Under the hollow lid of a kettle, this liner keeps steam out and forms the track for a sliding latch. Heights are from the jug's rim, distances from the mouth's centre. The liner's edge fits a recess in the lid, 38.2 mm in radius, 0.8 mm above the rim; two 2.9 mm screws hold it, 27 mm to each side. The latch runs on its upper face, 9.6 mm down, and pushes a nose 8.6 mm wide out toward the spout, between 3.7 and 7.7 mm down. If someone pulls up the latched lid, the nose presses down on the liner with 10 N. The mouth's inner edge has a radius of 38.7 mm at 1.6 mm down, and the lid swings up about an axis 57.5 mm behind the centre and 2 mm above the rim. Boiling steam meets its underside. Production is 200,000 a year.

Steam from below and a sliding part above suit 304 steel, 0.4 mm thick, drawn in one stage into a shallow cup and polished.

The wall slopes from a radius of 38.1 mm at the edge to 34.2 mm at the bottom. This gives it room to swing out: a straight wall would pass the front of the mouth with only about 0.2 mm to spare. The bottom corner has a radius of 2.5 mm, which draws easily.

A notch 9.2 mm wide, open at the top, lets the nose through with 0.3 mm on each side and below. Its lower corners are rounded to 0.4 mm. The notch edge is the weak place: I estimate that it starts to yield at 11.5 N, close to the 10 N load, so it should be tested.

Two 3.4 mm holes take the screws, and a 2 mm hole toward the hinge drains the lid.

CAD program (OpenSCAD, mm):

```openscad
// Lid liner.

$fn = 96;

PLAY = 0.3;
CLEAR = 3.4;
DRAIN_D = 2;
// its rim seats in the lid's skirt
LINER_R = 38.1;
LINER_FOOT_R = 34.2;
LINER_TOP = 0.8;
LINER_DEPTH = 10;
LINER_T = 0.4;
LID_SCREW_Y = 27;
BAR_W = 8.6;
NOSE_Z = [-7.7, -3.7];
LINER_HOLES = [[0, -LID_SCREW_Y, CLEAR], [0, LID_SCREW_Y, CLEAR], [28, 0, DRAIN_D]];

FOOT_FILLET = 2.5;
NOTCH_FILLET = 0.4;

rim_z = LINER_TOP - 0.05;  // trimmed level

function wall_r(z) =
    LINER_FOOT_R + (LINER_R - LINER_FOOT_R) * (z + LINER_DEPTH) / (LINER_TOP + LINER_DEPTH);

// full-width section with a rounded foot, running on well above the rim
module section(inset = 0) {
    high_z = rim_z + 10;
    offset(r = FOOT_FILLET - inset, $fn = 64)
        offset(delta = -FOOT_FILLET)
            polygon([
                [-LINER_FOOT_R, -LINER_DEPTH],
                [LINER_FOOT_R, -LINER_DEPTH],
                [wall_r(high_z), high_z],
                [-wall_r(high_z), high_z]
            ]);
}

module liner() {
    rotate_extrude($fn = 240)
        intersection() {
            difference() {
                section();
                section(LINER_T);
            }
            translate([0, -LINER_DEPTH])
                square([LINER_R, rim_z + LINER_DEPTH]);
        }
}

// for the latch's nose
module notch() {
    half_w = BAR_W / 2 + PLAY;
    bottom = NOSE_Z[0] - PLAY;
    top = LINER_TOP + 0.2;
    translate([-50, 0, 0])
        rotate([90, 0, 90])
            linear_extrude(50)
                hull() {
                    for (s = [-1, 1])
                        translate([s * (half_w - NOTCH_FILLET), bottom + NOTCH_FILLET])
                            circle(NOTCH_FILLET);
                    translate([-half_w, top - 1])
                        square([2 * half_w, 1]);
                }
}

difference() {
    liner();

    for (h = LINER_HOLES)
        translate([h[0], h[1], -2 * LINER_DEPTH])
            cylinder(d = h[2], h = 2 * LINER_DEPTH);

    notch();
}
```
